Holds a push solenoid behind a drive plate, so that its pin works through an opening in the plate.

Datum: x = 0 on the plate's back, y = 0 on the solenoid's mounting base, z = 0 on the plunger's axis.

- The solenoid's frame is 39 long, 28 wide and 24 high and lies on the side y < 0. Two M3 threads in its 1.6 mm thick base are 20 mm apart, round x = 17.15.
- The plunger, 10 mm in diameter, has its axis at y = -13.1 and pushes toward the plate. Its stroke is 10 mm, but only 9 may be used: at rest its rear end must stop at x = 61.65.
- The plate has M3 threads at y = 17, z = ±8. Its opening runs from y = -25 to 1 and from z = -15 to 15; the solenoid's frame reaches 2.35 mm into it.
- The pull on the bracket is 30 N at most.
- The next drive begins at x = 68.
- It sits inside a dry housing; 600 a year.

One strip with two bends does both jobs, carrying the solenoid and stopping its plunger. It is galvanised DX51D, 2.28 mm thick and 30 mm wide, laser cut and bent; zinc is protection enough inside the housing.

The foot, 26 mm long, turns away from the solenoid, so a screwdriver reaches its two screws with the solenoid in place. The web runs along the mounting base. At its far end a tab turns down across the plunger's axis, with its inner face at x = 61.65. It reaches y = -19, past the plunger's lower edge at -18.1. Its outer face is at 63.9, clear of the next drive.

The four 3.4 mm holes are drilled after bending, so the solenoid's place doesn't depend on how the bends fall.

A pull of 30 N acts 30 mm from the foot's screws. The 900 N mm give about 45 MPa across their holes, well within mild steel.

CAD program (build123d, mm):

```python
"""Solenoid bracket. Its foot lies on x = 0, the solenoid under y = 0; the tab at its end stops the plunger."""

from build123d import *

PLATE_X = 47
PLATE_T = 6.35
PLATE_BACK = PLATE_X + PLATE_T
SOLENOID_ENDS = (-30.5, 35.5)
SOLENOID_STROKE, SOLENOID_GAP = 9, 2  # of its 10; the pin rests this far behind the plate's front face
SOLENOID_HOLES = (-10, 10)
SOLENOID_X = PLATE_X + SOLENOID_GAP - SOLENOID_ENDS[0] - SOLENOID_STROKE
BRACKET_T, BRACKET_R, BRACKET_W, BRACKET_FOOT, BRACKET_SCREW, BRACKET_HOLES = 2.28, 2, 30, 26, 17, (-8, 8)
BRACKET_STOP = 19
CLEAR = {2: 2.4, 3: 3.4, 4: 4.5, 5: 5.5}
X, Y, Z = Vector(1, 0, 0), Vector(0, 1, 0), Vector(0, 0, 1)


def at(origin, z_dir, x_dir=None):
    """A place whose z points along z_dir."""
    return Plane(origin, x_dir=x_dir or (Y if abs(Vector(z_dir).X) > 0.5 else X), z_dir=z_dir).location


def outline(plane, points, radii=()):
    """A closed outline; radii: (corner, radius) pairs."""
    with BuildSketch() as sketch:
        Polygon(*points, align=None)
        for corner, radius in radii:
            fillet(sketch.vertices().sort_by_distance(Vector(*corner))[0], radius)
    return plane * sketch.sketch


def beside(points, t):
    """The line that runs t to the left of a polyline."""
    ways = [(Vector(*b) - Vector(*a)).normalized() for a, b in zip(points, points[1:])]
    lefts = [Z.cross(way) for way in (ways[0], *ways, ways[-1])]
    return [tuple(Vector(*p) + (a + b) * (t / (1 + a.dot(b))))[:2] for p, a, b in zip(points, lefts, lefts[1:])]


def folded(plane, points, t, r):
    """The section of a bent sheet whose metal lies to the left of the points; r is the inside radius."""
    other, radii = beside(points, t), []
    for a, b, c, inner in zip(points, points[1:], points[2:], other[1:]):
        left = (Vector(*b) - Vector(*a)).cross(Vector(*c) - Vector(*b)).Z > 0
        radii += [(b, r + t * left), (inner, r + t * (not left))]
    return outline(plane, [*points, *other[::-1]], radii)


middle = SOLENOID_X - PLATE_BACK
stop = middle + SOLENOID_ENDS[1] + SOLENOID_STROKE
with BuildPart() as bracket:
    extrude(folded(Plane.XY, [(0, BRACKET_FOOT), (0, 0), (stop, 0), (stop, -BRACKET_STOP)], BRACKET_T, BRACKET_R), BRACKET_W / 2, both=True)
    with Locations(*[at((middle + x, 0, 0), -Y) for x in SOLENOID_HOLES], *[at((0, BRACKET_SCREW, z), -X) for z in BRACKET_HOLES]):
        Hole(CLEAR[3] / 2, BRACKET_T)

result = bracket.part
```
